- Keeps loose cables off a slotted disc that turns on the rear shaft of a stepper motor, inside an instrument case. 400 a year.
- Datum: the motor's rear face and shaft axis. The disc is 28 mm in diameter, its far face 15.5 mm behind the motor; the shaft ends at 17 mm.
- Free M3 threads in the motor: 15.5 mm above the axis, 15.5 mm to each side. A straight driver reaches them from behind, with the guard in place.
- Below, a sensor bracket and its screw heads stand 3.6 mm off the motor, from 10 mm under the axis down. A circuit board closes the underside 19 mm below the axis.
- On that board an optical fork ends 21.6 mm behind the motor, and a cable socket begins at 25.1 mm.
- The motor's four wires and the sensor's three must be tied to the guard.
- Room: 31 mm above the axis, 23 mm to the side at +y in the model, and 40 mm at -y, where the motor's wires run.

A hood, open below where the board already closes it, can do the job in one piece of 1.2 mm DC01, laser cut, with four bends and zinc plating.

The end wall has to drop between fork and socket, a gap of 3.5 mm. Its outer face is at 24 mm, which leaves 1.2 mm to the fork and 1.1 mm to the socket. The sides are 41 mm apart outside, 5.3 mm clear of the disc, and stop 4.5 mm short of the motor, so they pass the bracket's screw heads by 0.9 mm.

A flange bent down from the roof takes the two M3 screws. To let the driver reach them, the end wall narrows to 23 mm from 10.5 mm above the axis up; its edge is then 4 mm from each screw's centre line.

From 19 to 4.5 mm behind the motor, the sides rise to 22 mm above the axis, which leaves 0.8 mm under the roof. Sides that ended at 10.5 mm would leave 12.3 mm open there. The disc reaches 14 mm, so a loose loop of cable could come in over a side and touch it. The heads of the M3 screws pass the raised sides by 1 mm; with the sides 39 mm apart outside, they would rub. The corners for the driver stay open, where a cable that comes straight in misses the disc by 1.6 mm. So does the gap of 4.5 mm between each side and the motor, which ends 10 mm short of the disc.

One pair of slots in a side and one in the end wall take cable ties, so the wires are held to the outside of the hood.

The model, in build123d:

```python
"""Disc guard. The motor's rear face and axis are at the origin."""

from build123d import *

CLEAR = {3: 3.4, 4: 4.5}
SHEET, SHEET_R = 1.2, 1.5
AXIS_H = 11
MOTOR_HOLES = 31
SENSOR_W = 40
GUARD_L, GUARD_W, GUARD_TOP, GUARD_FOOT, GUARD_GAP = 24, 41, 24, -16.5, 4.5  # a hood over the stall disc, which the sensor board closes below
GUARD_SIDE, GUARD_NECK, GUARD_NOTCH = 10.5, 23, 5  # its upper corners are open for the driver
GUARD_RISE = 22  # between these corners and the motor, the sides rise this high to keep cables off the disc
TIE_T = 0.9
TIE_SPAN = 6.4
TIE_SLOT = (1.8, 3.4)
MOTOR_TIE, SENSOR_TIE = Location((-13, -GUARD_W / 2, 0), (90, 0, 90)), Location((-GUARD_L, 0, 5), (0, -90, 90))
TOP = (Align.CENTER, Align.CENTER, Align.MAX)


def folded(plane, corners, thickness, radius, side):
    """Section of a folded sheet, from the corners of its outer face."""
    with BuildSketch(plane) as section:
        with BuildLine():
            FilletPolyline(*corners, radius=radius + thickness)
            offset(amount=thickness, side=side)
        make_face()
    return section.sketch


def tie_slots():
    for x in (-(TIE_SPAN + TIE_T) / 2, (TIE_SPAN + TIE_T) / 2):
        with Locations((x, 0, 0)):
            Box(*TIE_SLOT, SHEET, align=TOP, mode=Mode.SUBTRACT)


def on_right(x, ys, z=AXIS_H):
    return [Location((x, y, z), (0, 90, 0)) for y in ys]


half = GUARD_W / 2
with BuildPart() as guard:
    extrude(folded(Plane.XZ, [(-GUARD_L, GUARD_SIDE), (-GUARD_L, GUARD_TOP), (0, GUARD_TOP), (0, GUARD_SIDE)], SHEET, SHEET_R, Side.RIGHT), SENSOR_W / 2, both=True)
    with Locations((-GUARD_L, 0, GUARD_SIDE)), GridLocations(0, GUARD_NECK + half, 1, 2):
        Box(GUARD_NOTCH, half, GUARD_TOP, align=(Align.MIN, Align.CENTER, Align.MIN), mode=Mode.SUBTRACT)
    with BuildSketch(Plane.XY.offset(GUARD_FOOT)):  # end wall and sides
        RectangleRounded(2 * GUARD_L, GUARD_W, SHEET_R + SHEET)
        RectangleRounded(2 * (GUARD_L - SHEET), GUARD_W - 2 * SHEET, SHEET_R, mode=Mode.SUBTRACT)
        with Locations((-GUARD_GAP, 0)):
            Rectangle(2 * GUARD_L, GUARD_W, align=(Align.MIN, Align.CENTER), mode=Mode.SUBTRACT)
    extrude(amount=GUARD_SIDE - GUARD_FOOT)
    with Locations((-GUARD_GAP, 0, GUARD_SIDE)), GridLocations(0, GUARD_W - SHEET, 1, 2):  # raised part of the sides
        Box(GUARD_L - GUARD_NOTCH - GUARD_GAP, SHEET, GUARD_RISE - GUARD_SIDE, align=(Align.MAX, Align.CENTER, Align.MIN))
    fillet(guard.edges().filter_by(Axis.Y).filter_by_position(Axis.X, -GUARD_GAP - 0.1, -GUARD_GAP + 0.1), 2)
    with Locations(*on_right(0, (-MOTOR_HOLES / 2, MOTOR_HOLES / 2), MOTOR_HOLES / 2)):
        Hole(CLEAR[3] / 2, SHEET)
    with Locations(MOTOR_TIE, SENSOR_TIE):
        tie_slots()

result = guard.part
```
